It carries a small pilot's camera and its tilt servo on a drone, and is turned by hand on a fixed turret. Yearly need: five.

Datum: the turning axis is z, with heights from the drone's arm; x runs along the bracket.

- Turret: 22 mm across, top at z = 27. An M3 screw on the axis presses the bracket down with 90 N.
- Stops: the turret has a recess 140° wide and 3.5 mm deep, from radius 6.5 mm outwards. The bracket needs 90° of travel in it, starting at the recess's end 25° short of −x.
- Tilt axis: parallel to x at y = 0, z = 55.
- Camera cradle: 34 mm square and 14 mm thick, from x = 24 to 58. Its 5 mm pin reaches back to x = 19.5. It tilts 120°, sweeping 19 mm round the axis.
- Servo: body 23 × 12 mm, centred at y = 5.5. Its tabs, 34 mm long, bear on a face at x = 69, with screws 29 mm apart.
- The cradle must go in after the bracket is made.

I print the bracket in one piece, in PA12 powder. The tilt bearing and the servo's seat then keep their line without adjustment.

The floor is 6 mm thick and 28 mm wide, round over the turret. Its top is at z = 33, which leaves 22 mm under the tilt axis for a cradle that sweeps 19.

At x = 19 a 4 mm cheek has a 5.5 mm hole for the cradle's pin. At x = 69 a 5 mm cheek has a window of 23.5 × 12.5 mm for the servo and 1.7 mm pilot holes for its screws. This cheek is 39.5 mm wide, to back both tabs.

The cheeks stand 41 mm apart. The cradle drops in beside its place and slides 4.5 mm along x, until its pin enters the hole. The servo then closes the other side.

Under the floor a lug 50° wide and 3 mm deep runs in the turret's recess. In 140° that leaves the 90° of travel.

CAD program (FreeCAD, mm):

```python
"""Camera bracket. Slews about z on the turret; one cheek bears the cradle's pin, the other the servo."""

import math
import FreeCAD as App
import Part
from FreeCAD import Vector

M3_PRINTED = 3.6
TAPPING_PILOT = 1.7
CAMERA_X = 19
CAMERA_Z = 55
TURRET_D = 22
TURRET_Z = 27
LUG_R = 7
LUG_H = 3
LUG_ARC = 50
BRACKET_FLOOR_T, BRACKET_W, CHEEK_T, SERVO_CHEEK_T, SERVO_X = 6, 28, 4, 5, 50
PIVOT_BORE = 5.5
SERVO_L = 23
SERVO_W = 12
SERVO_OFFSET = 5.5
SERVO_SCREWS = 29
SERVO_TABS, SERVO_PLAY = 34, 0.5


def polar(r, degrees):
    return Vector(r * math.cos(math.radians(degrees)), r * math.sin(math.radians(degrees)), 0)


def slew_sector(inner, outer, start, end):
    """Part of a ring round the bracket's pivot, between two angles."""
    middle = (start + end) / 2
    return Part.Face(Part.Wire([
        Part.Arc(polar(outer, start), polar(outer, middle), polar(outer, end)).toShape(),
        Part.makeLine(polar(outer, end), polar(inner, end)),
        Part.Arc(polar(inner, end), polar(inner, middle), polar(inner, start)).toShape(),
        Part.makeLine(polar(inner, start), polar(outer, start)),
    ]))


def rounded_cheek(x, y, thickness, width):
    """Upright plate standing on the turret, its low corner at x, y and its four corners rounded."""
    plate = Part.makeBox(thickness, width, cheek, Vector(x, y, TURRET_Z))
    corners = [e for e in plate.Edges if e.BoundBox.XLength > thickness / 2]
    return plate.makeFillet(2, corners)


floor = TURRET_Z - CAMERA_Z
cheek = SERVO_W / 2 + CHEEK_T - floor
along_x = Vector(1, 0, 0)

half_w = BRACKET_W / 2
length = CAMERA_X + SERVO_X
nose = Part.Arc(
    Vector(0, half_w, TURRET_Z), Vector(-half_w, 0, TURRET_Z), Vector(0, -half_w, TURRET_Z)
).toShape()
sides = Part.makePolygon([
    Vector(0, -half_w, TURRET_Z),
    Vector(length, -half_w, TURRET_Z),
    Vector(length, half_w, TURRET_Z),
    Vector(0, half_w, TURRET_Z),
])
base = Part.Face(Part.Wire([nose, sides])).extrude(Vector(0, 0, BRACKET_FLOOR_T))
base = base.cut(Part.makeCylinder(M3_PRINTED / 2, BRACKET_FLOOR_T + 2, Vector(0, 0, TURRET_Z - 1)))

lug = slew_sector(LUG_R, TURRET_D / 2, 180 - LUG_ARC / 2, 180 + LUG_ARC / 2)
lug = lug.extrude(Vector(0, 0, LUG_H))
lug.translate(Vector(0, 0, TURRET_Z - LUG_H))

pivot_cheek = rounded_cheek(CAMERA_X, -half_w, CHEEK_T, BRACKET_W)
pivot_cheek = pivot_cheek.cut(
    Part.makeCylinder(PIVOT_BORE / 2, CHEEK_T + 2, Vector(CAMERA_X - 1, 0, CAMERA_Z), along_x)
)

servo_x = length - SERVO_CHEEK_T
servo_cheek = rounded_cheek(servo_x, -SERVO_TABS / 2, SERVO_CHEEK_T, SERVO_TABS + SERVO_OFFSET)
window_l = SERVO_L + SERVO_PLAY
window_w = SERVO_W + SERVO_PLAY
servo_cheek = servo_cheek.cut(
    Part.makeBox(
        SERVO_CHEEK_T + 2, window_l, window_w,
        Vector(servo_x - 1, SERVO_OFFSET - window_l / 2, CAMERA_Z - window_w / 2),
    )
)
for side in (-1, 1):
    screw = Vector(servo_x - 1, SERVO_OFFSET + side * SERVO_SCREWS / 2, CAMERA_Z)
    servo_cheek = servo_cheek.cut(
        Part.makeCylinder(TAPPING_PILOT / 2, SERVO_CHEEK_T + 2, screw, along_x)
    )

result = base.multiFuse([lug, pivot_cheek, servo_cheek]).removeSplitter()
Part.show(result)
```
